Four M16 studs clamp a transformer's yokes between steel beams, and as they pass through the iron, they would close a turn round part of the flux if they touched the beams; at both ends of each stud a part must keep nut and beam apart, 1,600 a year. On one side it bears on the beam's web, which has a 22.5 mm hole and a flange 64 mm from the stud's axis; out of that hole an insulating sleeve of 22 mm outside diameter stands 3 mm proud, and on the other side presses a steel washer of 50 mm outside and 17 mm inside diameter. The nut is tightened to 30 N m, about 9.4 kN, the voltage stays below the 7 V of one turn, and the part is varnished and baked with the core.

Seven volts need hardly any insulation, so clamping and fit decide the sizes. The force comes from 30 N m / (0.2 x 16 mm) = 9.4 kN. Spread over the steel washer's 1,570 mm² of contact it presses with 6 MPa. G10 glass laminate bears that easily and stands the baking, where a common thermoplastic would creep and let the stud go slack.

The ring is 5 mm thick. The sleeve reaches 3 mm into it, so 2 mm remain before the steel washer could touch the sleeve's end, and all the clamping force goes through the ring. Its bore of 22.5 mm slips over the 22 mm sleeve and centres the ring on it.

At 56 mm it stands out 3 mm all round the steel washer, so dirt has to bridge 3 + 5 = 8 mm of surface to reach the beam. The rings are routed from 5 mm sheet, many at a time, which needs no tool of their own.

CAD program (FreeCAD, mm):

```python
"""Insulating washer."""

import FreeCAD as App
import Part
from FreeCAD import Vector

SLEEVE_HOLE = 22.5
YOKE_WASHER = 56
YOKE_WASHER_T = 5

d = YOKE_WASHER
bore = SLEEVE_HOLE
length = YOKE_WASHER_T

washer = Part.makeCylinder(d / 2, length, Vector(0, 0, 0))
result = washer.cut(Part.makeCylinder(bore / 2, length, Vector(0, 0, 0)))

Part.show(result)
```
